- Closes a seed bin and hangs the whole row, 2.7 kg full, under a drone's boom; 80 N at 3 g.
- Datum: the middle of the underside of a fixed tongue, 12 mm thick in x and 32 mm long in y (rearward).
- Screwed under it is a shoe plate, 50 mm wide and 2.5 mm thick, with two screw heads 7.6 mm across and 2.2 mm high at y = ±9.
- The shoe's upright ear has its front face at y = 18. An M5 thumb screw passes through it at x = 17.5, z = 9.5.
- The row slides on rearward, by hand.
- Bin rim: 86 × 180 mm, centred, at z = −15.2.
- A clamp ring above leaves 18 mm.
- A snap lid, 78 × 56 mm, has a rim of 65.6 × 39.6 mm and catches 1.1 mm below its seat.
- Rain; 120 a year.

Hanging and sliding point to a T-slot, open at the rear. Its lips rest on the shoe's wings, so the thumb screw carries no weight. The slot has 0.3 mm of play at the sides and below, and a groove for the screw heads.

Slot, ribs and thin shell in one piece suit powder-printed PA12, which needs no supports. Two cross ribs, 1.5 mm thick, take the load from the slot to the side walls; without them the 1.2 mm top would have to carry it in bending.

The roof steps down behind the slot, which leaves the ear and thumb screw free for the fingers. A 6 mm hole takes a brass M5 insert, since a thread in nylon would wear with daily use.

The front slopes at 30 degrees, sheds rain and has the 66 × 42 mm hatch. Its 1.2 mm wall suits the lid's catches. A skirt laps 13.8 mm over the bin for the bond.

The part in CadQuery (millimetres):

```python
"""Bin roof. z = 0 is the bin's foot, 204 mm below the brief's datum; x and y count from that datum."""

from math import cos, radians, sin, tan
import cadquery as cq

HANGER_T = 12
TONGUE_L = 32
TONGUE_END = -41
SHOE_W = 50
SHOE_T = 2.5
SHOE_PLAY = 0.3
THUMB_X = 17.5
THUMB_Z = -31.5
INSERT_D = 6
JOINT = -245  # the bin's foot; like TONGUE_END and THUMB_Z it counts from the boom's axis
GASKET_SEAT = 1
BIN_FRONT, BIN_R, BIN_EAVE, BIN_H, BIN_WALL = -90, 4, 190, 220, 1.2
BIN_RIM = BIN_EAVE - BIN_WALL
BIN_ROWS = [(GASKET_SEAT, 27.5, 62), (75, 29, 74), (92, 31, 77), (132, 41, 87), (148, 42, 89), (BIN_RIM, 43, 90)]
ROOF_ANGLE, ROOF_W, ROOF_STEP_Y, ROOF_STEP_Z = 30, 82, 18, 197
SLOT_WALL, RIB_Z, RIB_T, RIB_Y = 2, 193, 1.5, 17.25  # under the roof, round the shoe's slot
BUMPER_W, SKIRT = 15, BIN_WALL + 0.2  # the roof's skirt laps over the bin, and wears a rubber band as wide as BUMPER_W
HATCH = (66, 42)
LID_AT = 30


def block(xs, ys, zs):
    """A square block between pairs of faces."""
    (x0, x1), (y0, y1), (z0, z1) = xs, ys, zs
    return cq.Workplane("XY", origin=(x0, y0, z0)).box(x1 - x0, y1 - y0, z1 - z0, centered=False)


def section(z, xs, ys, radius):
    """A level, rounded section."""
    level = cq.Sketch().rect(xs[1] - xs[0], ys[1] - ys[0]).vertices().fillet(radius)
    return level.moved(cq.Location(cq.Vector(sum(xs) / 2, sum(ys) / 2, z)))


def polar(radius, angle):
    return radius * cos(radians(angle)), radius * sin(radians(angle))


def roof_body(inset):
    """Skirt, shoulder and roof: a slope for the hatch, a flat under the boom, a step and a low rear."""
    (_, w, back), slope = BIN_ROWS[-1], tan(radians(ROOF_ANGLE))
    eave, top, step = BIN_EAVE - inset / cos(radians(ROOF_ANGLE)), BIN_H - inset, ROOF_STEP_Y - inset

    def ring(z, out, half=w):
        return section(z, (-half - out, half + out), (BIN_FRONT - out, back + out), BIN_R + out)

    profile = (
        cq.Workplane("YZ")
        .polyline([
            (BIN_FRONT - 10, BIN_RIM - 10),
            (back, BIN_RIM - 10),
            (back, BIN_EAVE + 0.5 - inset),
            (step, ROOF_STEP_Z - inset),
            (step, top),
            (BIN_FRONT + (top - eave) / slope, top),
            (BIN_FRONT - 10, eave - 10 * slope),
        ])
        .close()
        .extrude(50, both=True)
    )
    skirt = cq.Workplane("XY").placeSketch(ring(BIN_EAVE - BUMPER_W, SKIRT - inset)).extrude(BUMPER_W - inset)
    return (
        cq.Workplane("XY")
        .placeSketch(ring(BIN_RIM - 1, -inset), ring(BIN_H, -inset - 0.5, ROOF_W / 2 + 0.5))
        .loft(ruled=True)
        .intersect(profile)
        .union(skirt)
    )


def shoe_slot(wall):
    """A T-slot, open to the rear, for tongue, shoe and screw heads; with so much wall round it."""
    lip, ys = TONGUE_END - JOINT, (-TONGUE_L / 2 - 0.5 - wall, ROOF_STEP_Y)
    floor = lip - SHOE_T - SHOE_PLAY
    slot = cq.Workplane("XY")
    for width, low, high in ((HANGER_T, lip - 1, BIN_H), (SHOE_W, floor, lip), (8, floor - 2.4, lip - 1)):
        half = width / 2 + SHOE_PLAY + wall
        slot = slot.add(block((-half, half), ys, (low - wall, high + wall)))
    return slot.combine()


def hatch():
    (y, z), run = polar(LID_AT, ROOF_ANGLE), HATCH[1] * cos(radians(ROOF_ANGLE))
    opening = section(BIN_RIM, (-HATCH[0] / 2, HATCH[0] / 2), (BIN_FRONT + y - run / 2, BIN_FRONT + y + run / 2), 4)
    return cq.Workplane("XY").placeSketch(opening).extrude(2 * z + 5)


def make_bin_roof():
    """Two ribs carry the row's weight, and any knock on the row, between the slot and the side walls."""
    lip, z = TONGUE_END - JOINT, THUMB_Z - JOINT
    room = roof_body(BIN_WALL).cut(shoe_slot(SLOT_WALL))
    for y in (-RIB_Y, RIB_Y):
        room = room.cut(block((-ROOF_W, ROOF_W), (y - RIB_T / 2, y + RIB_T / 2), (RIB_Z, BIN_H)))
    room = room.cut(block((HANGER_T / 2, THUMB_X + INSERT_D), (ROOF_STEP_Y - 13, ROOF_STEP_Y), (lip, BIN_H)))

    # leads the shoe in, and clears the bend of its ear
    lead_in = (
        cq.Workplane("YZ")
        .polyline([(ROOF_STEP_Y - SHOE_T, lip), (ROOF_STEP_Y, lip), (ROOF_STEP_Y, lip + SHOE_T)])
        .close()
        .extrude(SHOE_W / 2 + SHOE_PLAY, both=True)
    )
    thumb_hole = cq.Workplane("XZ", origin=(THUMB_X, ROOF_STEP_Y, z)).circle(INSERT_D / 2).extrude(11)
    return roof_body(0).cut(room).cut(shoe_slot(0)).cut(lead_in).cut(hatch()).cut(thumb_hole)


result = make_bin_roof()
```
